Fixed link and cylinder of a pneumatic slide: 10 mm bore, 30.4 mm travel, 10,000 a year. Sizes in mm behind the front face (x) and above the base (y).
- Rod axis at y 16.5. On it: seal 4x7x2.1; bush 4x8x4, inner face at x 11.6; piston; cover from x 57.25, 9.9 then 10.9 across; 11x1 bore circlip, x 63 to 64.
- Ball rail 7 wide, 60 long, underside y 34, from x 1; M2 screws at x 11, 26, 41, 56. Its carriage is 17 wide and reaches down to y 35.5.
- Return stop: 3.06 shank, 1.7 long, y 7.
- Side bolts, M5 or M4 through: 5/5, 5/28, 35/28.
- M4, 13 across: base at x 12 and 47; rear at y 5 and 28.
- M5 ports at rear and both sides; 4 mm switches either side.
- Air 0.7 MPa, proof 1.05; end knock 200 N.
- At most 22 wide; table passes at y 41.

Four undercut switch grooves and a channel run the full length, so at this volume an extrusion die in 6063-T6 pays. The piece is sawn, milled to 65 long, reamed and anodised.

The section is 20 by 39. The channel is 17.6 wide, which leaves the carriage about 0.3 a side. A milled seat, 7.12 wide and 1 deep, gives the rail a datum flank. The grooves are 4.2 round with 3.2 mouths, and leave 1.39 mm to the bore: 1.05 × 5 / 1.39 = 4 MPa at proof pressure.

Seal pocket, bush seat, bore and circlip groove all open to the rear, so they are cut on one axis. The bush sits against a shoulder that takes the outward knock.

The ports lie 6.5 and 26.5 up. The lower rear port's tap drill runs on as a gallery to x 15.5, where a drilling from the base enters the front chamber. A drilling from the rail's seat feeds the rear one. Pressed balls, 4 and 3 mm, close both.

The model, in CadQuery:

```python
"""Body."""

import math
import cadquery as cq

BORE = 10
STROKE = 30  # as sold: +1 / 0
OVERSTROKE = 0.4  # with the bumpers' give, it puts the stroke in the middle of that band
TRAVEL = STROKE + OVERSTROKE
ROD_Y = 16.5  # rod above the base
M2 = 2
M3 = 3
M4 = 4
M5 = 5
TAP_DRILL = {M2: 1.6, M3: 2.5, M4: 3.3, M5: 4.2}
DRILL_POINT = 140  # carbide drills
MOUTH = 0.2  # chamfer at the mouth of a hole
LEAD_IN = 0.3  # chamfer on what is put into something
SEAL_LEAD_ANGLE = 30  # to the axis: the seals' lead-ins on bore, rod and cover
RAIL_W = 7
RAIL_X = 1  # its front end behind the body's front face
RAIL_FIRST = 10  # first screw from that end: all four miss the cross holes and the upper rear port
RAIL_PITCH = 15
RAIL_SCREWS = 4
GUIDE_H = 8  # rail's underside to block's top
GUIDE_FIT = 0.12  # room beside the rail in the body's seat, and beside the block in the table's register
GUIDE_ASIDE = GUIDE_FIT / 2  # that room lies on the near side: the far flanks are the datums, and hold rail and table on the middle plane
BODY_L = STROKE + 35
BODY_H = 39
BODY_W = 20
BODY_EDGE_R = 0.4
GROOVE_D = 4.2  # for round 4 mm cylinder switches
GROOVE_MOUTH = 3.2
GROOVE_DEPTH = 4.9
GROOVE_PITCH = 9
RIB_BACK = 0.2  # the rib between two grooves stands back from the mounting face
CHANNEL_W = 17.6
SEAT_DEPTH = 1  # the rail's milled seat in the channel's floor
SEAT_W = RAIL_W + GUIDE_FIT
STUD_Y = 7
STUD_HOLE, STUD_HOLE_DEPTH = 3, 7.5  # it runs on across the lower mounting hole, and opens a window in its thread
STUD_DRILL, STUD_REAMED = 2.8, 2.5
TABLE_TOP = 47
TOP_T = 6
REGISTER_DEPTH = 1  # a channel under the top leg, open to the rear: its far flank locates and clocks the table on the block
REGISTER_Y = TABLE_TOP - TOP_T + REGISTER_DEPTH
SEAT_Y = REGISTER_Y - GUIDE_H
CHANNEL_Y = SEAT_Y + SEAT_DEPTH
RAIL_HOLES = [RAIL_FIRST + k * RAIL_PITCH for k in range(RAIL_SCREWS)]
MOUNT_X = 5
MOUNT_PITCH_X = 30
MOUNT_PITCH_Y = 23
MOUNT_SINK_D = 7.5  # takes the head of ISO 4762 M4
MOUNT_SINK = 4.5
FIX_ACROSS = 13  # M4 holes in base and rear
FIX_THREAD = 7.1  # to the tap's tip: 6 is full thread
FIX_DRILLED = 8.3
BASE_X = (12, 47)
RAIL_THREAD = 4.2
RAIL_DRILLED = 4.8
MOUNT_ROWS = (ROD_Y - MOUNT_PITCH_Y / 2, ROD_Y + MOUNT_PITCH_Y / 2)
MOUNT_HOLES = [(MOUNT_X, MOUNT_ROWS[0]), (MOUNT_X, MOUNT_ROWS[1]), (MOUNT_X + MOUNT_PITCH_X, MOUNT_ROWS[1])]  # x, y
BASE_HOLES = [(x, k * FIX_ACROSS / 2) for x in BASE_X for k in (-1, 1)]  # x, z
REAR_HOLES = [(y, k * FIX_ACROSS / 2) for y in MOUNT_ROWS for k in (-1, 1)]  # y, z
PORT_X = BODY_L - 12.5
PORT_PITCH = 20
PORT_MOUTH = 0.4
PORT_THREAD = 6.4  # all six, to the tap's tip: 4.6 is full thread, for a plug or the stud of an ISO 16030 fitting
REAR_DRILLED = 7.6  # the upper rear port
PASSAGE_D = 2
PASSAGE_REACH = BORE / 2 - 1  # drilled so near to the bore's axis
FRONT_PASSAGE_X = 14.5  # drilled up from the base, through the gallery, into the front chamber
GALLERY_END = FRONT_PASSAGE_X + 1  # the lower rear port's tap drill runs on to here
BASE_BALL = 4
TOP_BALL = 3  # closes the drilling to the rear chamber, under the rail
BALL_TIGHT = 0.05
BALL_PREDRILL = 0.15  # the reamer's stock
BALL_SEAT = 0.9  # reamed so many ball diameters deep
RETRACT_Y, EXTEND_Y = ROD_Y - PORT_PITCH / 2, ROD_Y + PORT_PITCH / 2
SIDE_PORTS = [(PORT_X, RETRACT_Y), (PORT_X, EXTEND_Y)]
FRONT_WALL = 11.6  # it carries the rod's seal and bush, which both go in through the bore
ROD_HOLE = 4.4  # clear of the rod
BORE_DRILL = 9.7  # its point leaves the funnel to the bush's seat
BORE_UNREAMED = 0.6  # at its blind end
BUSH_D = 8
BUSH_L = 4
ROD_SEAL_OD = 7
ROD_SEAL_POCKET, ROD_SEAL_MOUTH = 2.4, 0.15  # length, and its broken edge: the seal goes in heel first, led by its own taper
COVER_SEAT_D = 11
RING_GROOVE_D, RING_GROOVE_W, RING_EDGE = 11.4, 1.1, 1
RING_GROOVE_X = BODY_L - RING_EDGE - RING_GROOVE_W
BUSH_X = FRONT_WALL - BUSH_L
ROD_SEAL_X = BUSH_X - ROD_SEAL_POCKET
BUMPER_T = 2
MAGNET_T = 2
WASHER_T = 1
WASHER_SQUEEZE = 0.25
HOLDER_FLANGE = 1
PISTON_L = 4
HUB_L = 3.5
HOLDER_X = FRONT_WALL + BUMPER_T
HOLDER_L = HOLDER_FLANGE + MAGNET_T + WASHER_T - WASHER_SQUEEZE
PISTON_X = HOLDER_X + HOLDER_L
COVER_NOSE_D, COVER_NOSE_L = BORE - 0.1, 3.4  # it carries the O-ring into the bore itself, clear of the retaining ring's groove
COVER_PLAY = 0.2  # between its cone and the seat's, so that the ring always finds its groove
COVER_X = PISTON_X + PISTON_L + HUB_L + TRAVEL + BUMPER_T  # its inner face: the piston meets the rear bumper as the table meets the stop tip


def point_length(d):
    """Height of a drill's point."""
    return d / 2 / math.tan(math.radians(DRILL_POINT / 2))


def lead_length(large, small):
    """Length of a seal's lead-in between two diameters."""
    return (large - small) / 2 / math.tan(math.radians(SEAL_LEAD_ANGLE))


COVER_SEAT_X = COVER_X + COVER_NOSE_L + lead_length(COVER_SEAT_D, COVER_NOSE_D) - COVER_PLAY  # where the seat's cone begins
BORE_END = FRONT_WALL + point_length(BORE_DRILL - BUSH_D)  # where the funnel begins


def hole(*steps, mouth=0.0, pointed=True):
    """The room of a stepped hole that goes down from z = 0; steps are (diameter, depth)."""
    outline, top = [(0, 0), (steps[0][0] / 2 + mouth, 0)], mouth
    for d, depth in steps:
        outline += [(d / 2, -top), (d / 2, -depth)]
        top = depth
    outline.append((0, -top - pointed * point_length(steps[-1][0])))
    return cq.Workplane("XZ").polyline(list(dict.fromkeys(outline))).close().revolve(360, (0, 0, 0), (0, 1, 0))


def on(points, outward, room):
    """The room of a hole at points of a face, with its z out of the metal."""
    places = [cq.Location(cq.Plane(origin=p, normal=outward)) for p in points]
    return cq.Workplane().newObject([room.val().moved(place) for place in places])


def ball_seat(ball, depth):
    """Steps of a drilling that a pressed ball closes."""
    return (ball - BALL_TIGHT, BALL_SEAT * ball), (ball - BALL_TIGHT - BALL_PREDRILL, depth)


# extruded section: channel, switch grooves and the ribs between them
across = cq.Workplane("YZ", origin=(0, ROD_Y, 0))
body = (
    cq.Workplane()
    .box(BODY_L, BODY_H, BODY_W, centered=(False, False, True))
    .cut(cq.Workplane(origin=(0, CHANNEL_Y, 0)).box(BODY_L, BODY_H, CHANNEL_W, centered=(False, False, True)))
    .cut(across.rarray(GROOVE_PITCH, BODY_W - 2 * GROOVE_DEPTH + GROOVE_D, 2, 2).circle(GROOVE_D / 2).extrude(BODY_L))
    .cut(across.rarray(GROOVE_PITCH, BODY_W, 2, 2).rect(GROOVE_MOUTH, 2 * GROOVE_DEPTH - GROOVE_D).extrude(BODY_L))
    .cut(across.rarray(1, BODY_W, 1, 2).rect(GROOVE_PITCH, 2 * RIB_BACK).extrude(BODY_L))
    .edges("|X")
    .filter(lambda e: abs(e.Center().z) > BODY_W / 2 - GROOVE_DEPTH / 2)
    .fillet(BODY_EDGE_R)
)

# the rail's seat
body = (
    body
    .cut(cq.Workplane(origin=(0, SEAT_Y, GUIDE_ASIDE)).box(BODY_L, BODY_H, SEAT_W, centered=(False, False, True)))
    .edges("|X")
    .edges(cq.selectors.BoxSelector((0, CHANNEL_Y - 0.1, -SEAT_W), (BODY_L, CHANNEL_Y + 0.1, SEAT_W)))
    .chamfer(LEAD_IN)
)

# rod hole, seal pocket, bush seat, bore, cover seat and ring groove
body = body.cut(
    cq.Workplane("XY", origin=(0, ROD_Y, 0))
    .polyline([
        (0, 0), (0, ROD_HOLE / 2 + MOUTH), (MOUTH, ROD_HOLE / 2),
        (ROD_SEAL_X, ROD_HOLE / 2), (ROD_SEAL_X, ROD_SEAL_OD / 2),
        (BUSH_X - ROD_SEAL_MOUTH, ROD_SEAL_OD / 2), (BUSH_X, ROD_SEAL_OD / 2 + ROD_SEAL_MOUTH),
        (BUSH_X, BUSH_D / 2), (FRONT_WALL, BUSH_D / 2), (BORE_END, BORE_DRILL / 2),
        (BORE_END + BORE_UNREAMED, BORE_DRILL / 2), (BORE_END + BORE_UNREAMED, BORE / 2),
        (COVER_SEAT_X - lead_length(COVER_SEAT_D, BORE), BORE / 2), (COVER_SEAT_X, COVER_SEAT_D / 2),
        (RING_GROOVE_X, COVER_SEAT_D / 2), (RING_GROOVE_X, RING_GROOVE_D / 2),
        (RING_GROOVE_X + RING_GROOVE_W, RING_GROOVE_D / 2), (RING_GROOVE_X + RING_GROOVE_W, COVER_SEAT_D / 2),
        (BODY_L - lead_length(2 * MOUTH, 0), COVER_SEAT_D / 2), (BODY_L, COVER_SEAT_D / 2 + MOUTH), (BODY_L, 0),
    ])
    .close()
    .revolve(360, (0, 0, 0), (1, 0, 0))
)

# both sides: counterbored mounting holes, and ports on two cross drillings
mount_sink = hole((MOUNT_SINK_D, MOUNT_SINK), mouth=MOUTH, pointed=False)
mount_thread = hole((M5, BODY_W / 2 - MOUNT_SINK), mouth=MOUTH, pointed=False).translate((0, 0, -MOUNT_SINK))
side_port = hole((M5, PORT_THREAD), (TAP_DRILL[M5], BODY_W / 2), mouth=PORT_MOUTH, pointed=False)
for side in (1, -1):
    z = side * BODY_W / 2
    mounts = [(x, y, z) for x, y in MOUNT_HOLES]
    body = (
        body
        .cut(on(mounts, (0, 0, side), mount_sink))
        .cut(on(mounts, (0, 0, side), mount_thread))
        .cut(on([(x, y, z) for x, y in SIDE_PORTS], (0, 0, side), side_port))
    )

# base and rear: M4 mounting holes
fixing = hole((M4, FIX_THREAD), (TAP_DRILL[M4], FIX_DRILLED), mouth=MOUTH)
body = (
    body
    .cut(on([(x, 0, z) for x, z in BASE_HOLES], (0, -1, 0), fixing))
    .cut(on([(BODY_L, y, z) for y, z in REAR_HOLES], (1, 0, 0), fixing))
)

# retracting air: rear port, gallery, and the drilling from the base into the front chamber
rear_port = [(BODY_L, RETRACT_Y, 0)]
drilling = [(FRONT_PASSAGE_X, 0, 0)]
body = (
    body
    .cut(on(rear_port, (1, 0, 0), hole((M5, PORT_THREAD), (TAP_DRILL[M5], BODY_L - GALLERY_END), mouth=MOUTH)))
    .cut(on(drilling, (0, -1, 0), hole(*ball_seat(BASE_BALL, RETRACT_Y), mouth=LEAD_IN)))
    .cut(on(drilling, (0, -1, 0), hole((PASSAGE_D, ROD_Y - PASSAGE_REACH))))
)

# extending air: rear port, and the drilling from the rail's seat into the rear chamber
rear_port = [(BODY_L, EXTEND_Y, 0)]
drilling = [(PORT_X, SEAT_Y, 0)]
body = (
    body
    .cut(on(rear_port, (1, 0, 0), hole((M5, PORT_THREAD), (TAP_DRILL[M5], REAR_DRILLED), mouth=MOUTH, pointed=False)))
    .cut(on(rear_port, (1, 0, 0), hole((PASSAGE_D, BODY_L - PORT_X))))
    .cut(on(drilling, (0, 1, 0), hole(*ball_seat(TOP_BALL, SEAT_Y - EXTEND_Y), mouth=LEAD_IN)))
    .cut(on(drilling, (0, 1, 0), hole((PASSAGE_D, SEAT_Y - ROD_Y - PASSAGE_REACH))))
)

# rail screws and stop stud
rail_screw = hole((M2, RAIL_THREAD), (TAP_DRILL[M2], RAIL_DRILLED), mouth=MOUTH)
stud = hole((STUD_HOLE, STUD_REAMED), (STUD_DRILL, STUD_HOLE_DEPTH), mouth=MOUTH)
body = (
    body
    .cut(on([(RAIL_X + x, SEAT_Y, 0) for x in RAIL_HOLES], (0, 1, 0), rail_screw))
    .cut(on([(0, STUD_Y, 0)], (-1, 0, 0), stud))
)

result = body
```
